- When a 400 A breaker interrupts a fault, hot gas leaves each pole through a pierced baffle. This part leads it past bare terminals, straps and bars.
- Datum: the baffle's outer face; x outward.
- The baffle's holes fill a field 37 mm wide and 53 high, 687 mm² in all.
- The case gives a bay 50.3 mm wide and 65.4 high at its narrowest, centred on that field and open at x 33. Terminal screws' heads end just behind it.
- The last live bar ends at x 171.
- The case's front wall has an M4 thread at x 6.5, reached from the front.
- The part goes in after the terminal screws are tightened, and must come out again to reach them.
- It must insulate at 480 V and stand short bursts of arc gas.
- Three poles, so 3,000 a year.

A straight rectangular tube does the whole job, so I saw it from pultruded glass-fibre profile and drill one hole. It needs no mould of its own, and the material insulates.

The outside is 50 x 65 mm, which slides into the bay with 0.3 mm to spare across and 0.4 in height. With 2 mm walls the bore is 46 x 61 mm. It covers the whole field of holes and has four times their area, 2,806 against 687 mm², so the duct doesn't choke the gas.

The length is 193 mm. One end butts on the baffle, and the other opens 22 mm beyond the last live bar, so the gas is released past all three phases. A single 4.5 mm hole, 6.5 mm from the baffle end, takes an M4 screw from the front. With that screw out, the duct comes away and the terminal is free. How the tube stands a full 25 kA interruption is to be tested.

The model, in CadQuery:

```python
"""Arc duct. Butts on a pole's baffle and leads its gas over terminal, straps and bars.

The baffle's outer face, the brief's datum, lies at x = 107 here. The duct's back lies on z = 0.
"""

import cadquery as cq

CLEAR_4 = 4.5
DUCT = (50, 65)
DUCT_WALL = 2
DUCT_END = 300
DUCT_SCREW_X = 113.5
CHEEK_X = (68, 107)

width, high = DUCT
duct = (
    cq.Workplane("YZ", origin=(CHEEK_X[1], 0, high / 2))
    .rect(width, high)
    .rect(width - 2 * DUCT_WALL, high - 2 * DUCT_WALL)
    .extrude(DUCT_END - CHEEK_X[1])
    .copyWorkplane(cq.Workplane("XY", origin=(0, 0, high)))
    .pushPoints([(DUCT_SCREW_X, 0)])
    .hole(CLEAR_4, depth=2 * DUCT_WALL)
)

result = duct
```
